A robot's battery pack has 80 upright lithium cells, 18.4 mm in diameter and 65 long, in a grid of ten by eight at 20 mm pitch. Two identical parts, one near each end of the cells, keep them apart and carry them in the metal case. Four M4 screws with spacers tie both to the case; seen from the grid's middle they stand at ±70 along the rows of ten and ±87 across. The case leaves 207 x 191 mm. The cells weigh 3.7 kg together, and kerbs shake them at perhaps 10 g, which makes about 180 N for each part. It has to insulate and must not feed a fire. Yearly need: 120.

The part is a flat grid of holes, and 120 a year do not call for a mould. I mill it from 8 mm flame-retardant ABS plate, which insulates and takes adhesive.

The holes are 18.5, so each cell slides in with 0.1 mm of play that the adhesive fills. At 20 mm pitch this leaves a 1.5 mm wall between cells. A thickness of 8 mm gives each cell a long enough grip to stay upright, and the 180 N spreads over 80 glued joints, little more than 2 N each.

The outline is 203 x 186 with 6 mm corners. It leaves 2.25 mm of wall outside the end cells and 2 mm to the case on each side. Across the rows of ten it reaches further past the cells, so that the four 4.5 mm screw holes have material all round: 5.5 mm toward the nearest cell and 3.75 mm to the edge.

The part in build123d (millimetres):

```python
"""Cell holder."""

from build123d import *

CLEAR = {3: 3.4, 4: 4.5, 5: 5.5, 6: 6.6, 8: 8.4, 12: 13}    # clearance holes
CORNERS = [(1, -1), (-1, -1), (1, 1), (-1, 1)]
CELL_PITCH = 20
SERIES = 10
PARALLEL = 8
HOLDER_L = 186
HOLDER_T = 8
HOLDER_HOLE = 18.5
PILLARS = [(sx * 70, sy * 87) for sx, sy in CORNERS]
CUT = Mode.SUBTRACT
BLOCK_SIZE = (SERIES * CELL_PITCH + 3, PARALLEL * CELL_PITCH + 3)
HOLDER_SIZE = (BLOCK_SIZE[0], HOLDER_L)

with BuildPart() as part:
    with BuildSketch():
        RectangleRounded(*HOLDER_SIZE, 6)
        with GridLocations(CELL_PITCH, CELL_PITCH, SERIES, PARALLEL):
            Circle(HOLDER_HOLE / 2, mode=CUT)
        with Locations(PILLARS):
            Circle(CLEAR[4] / 2, mode=CUT)
    extrude(amount=HOLDER_T)

result = part.part
```
